Two of these sit on the main board of a small drone, 40,000 a year. Each screens a field of circuits from the radio beside it and at the same time holds up one half of the battery.

Datum: centre of the board's top face, mm. The battery's insulating film rests at exactly Z 1.6, and the battery, 29.6 wide, lies over the whole can. With 23 g of battery at full thrust, each can bears about 0.16 N, under vibration up to 600 Hz.

The can stands between motor sockets, which end at Y 10.3, and screw heads, which begin at Y 21.7. The board's edge is at X ±15.1 there. Leave at least 1 mm on every side for solder and tools, and cover as much as is sensible. It is soldered in the same oven pass as the other components. The second can stands at the mirrored place.

Nickel silver takes solder without plating and screens well, and at 40,000 a year a stamped and folded can is the natural form.

The height is fixed at 1.6 mm by the battery's film. In plan I take 24 x 9 mm. Centred at Y 15.9, it runs from 11.4 to 20.4, so 1.1 mm stays free to the sockets and 1.3 mm to the screw heads. The ends are 3.1 mm from the board's edge.

Sheet of 0.2 mm leaves 1.4 mm of height for components. Skirts on all four sides stand on the board, so the 0.16 N from the battery goes straight down into it and the top is supported all round. The bends have 0.2 mm inside radius. Each corner is relieved by 0.6 mm, so the skirts fold without tearing or meeting. Two 1.2 mm vents are pierced in the top.

The part in CadQuery (millimetres):

```python
"""Shield can. A lid with four folded skirts, open toward -Z.

The origin is the middle of the can's foot, on the board's top face at X 0, Y 15.9 from the board's centre."""

import cadquery as cq

CAN = (24, 9, 1.6)
CAN_T = 0.2
CAN_VENT_D, CAN_VENT_X, CAN_RELIEF = 1.2, 9.5, 0.6

length, width, height = CAN


def folded(plane, fold, span, run):
    """A lid with two skirts, span apart, folded about the given axis."""
    depth = run - 2 * CAN_RELIEF
    room = (
        cq.Workplane(plane)
        .box(span - 2 * CAN_T, height - CAN_T, depth, centered=(True, False, True))
        .edges(f">Z and |{fold}")
        .fillet(CAN_T)
    )
    return (
        cq.Workplane(plane)
        .box(span, height, depth, centered=(True, False, True))
        .edges(f">Z and |{fold}")
        .fillet(2 * CAN_T)
        .cut(room)
    )


result = (
    folded("XZ", "Y", length, width)
    .union(folded("YZ", "X", width, length))
    .faces(">Z")
    .workplane(origin=(0, 0, height))
    .rarray(2 * CAN_VENT_X, 1, 2, 1)
    .hole(CAN_VENT_D)
)
```
